When the clamp of a pipe scanner is opened, its carriage must stand on the steel track by itself until the wheels grip again. Four posts under the carriage do this.

- Each post hangs from an M6 thread, 9.5 mm deep, in the carriage's flat underside. The track's face lies 50 mm below that surface.
- While driving, the post must never touch the track.
- While open, the carriage may sink by 2 mm at most, or the wheels' grooves miss the track's edges.
- The carriage weighs 16 kg and may be set down on one post first.
- The track's surface also carries a measuring wheel and must not be scored.
- Rain and mud; 80 posts a year.

A gap of 1 mm answers both limits: the post clears the track while driving, and the open carriage sinks only half of what is allowed. That makes the body 49 mm long.

I turn it from acetal bar. Acetal takes up little water, so the length holds, and it won't score the steel. The body is 12 mm thick. Even if one post takes all 157 N, the ring round the M6 hole sees only 157 / 85 mm² = 1.85 MPa.

The M6 stud is 8 mm long and turned in one piece with the body, so there is no metal core to come through. A 1.5 mm relief of 4.6 mm diameter under the shoulder lets the thread run out, and the shoulder seats flat on the carriage. It is this seat that sets the height.

The part in build123d (millimetres):

```python
"""Rest post. M6."""

from build123d import *

BAND_T = 3
POD_TOP = 51.5
REST_D = 12
REST_GAP = 1
REST_STUD = 8
REST_L = POD_TOP - BAND_T / 2 - REST_GAP


def turned(*outline):
    """A solid of revolution about z, from its (radius, z) outline."""
    with BuildPart() as solid:
        with BuildSketch(Plane.XZ):
            Polygon(*outline, align=None)
        revolve(axis=Axis.Z)
    return solid.part


REST_NECK, REST_RELIEF = 1.5, 4.6
REST_OUTLINE = [(0, REST_STUD), (2.4, REST_STUD), (3, REST_STUD - 0.6), (3, REST_NECK), (REST_RELIEF / 2, REST_NECK), (REST_RELIEF / 2, 0), (REST_D / 2, 0), (REST_D / 2, -REST_L), (0, -REST_L)]

with BuildPart() as post:
    add(turned(*REST_OUTLINE))

result = post.part
```
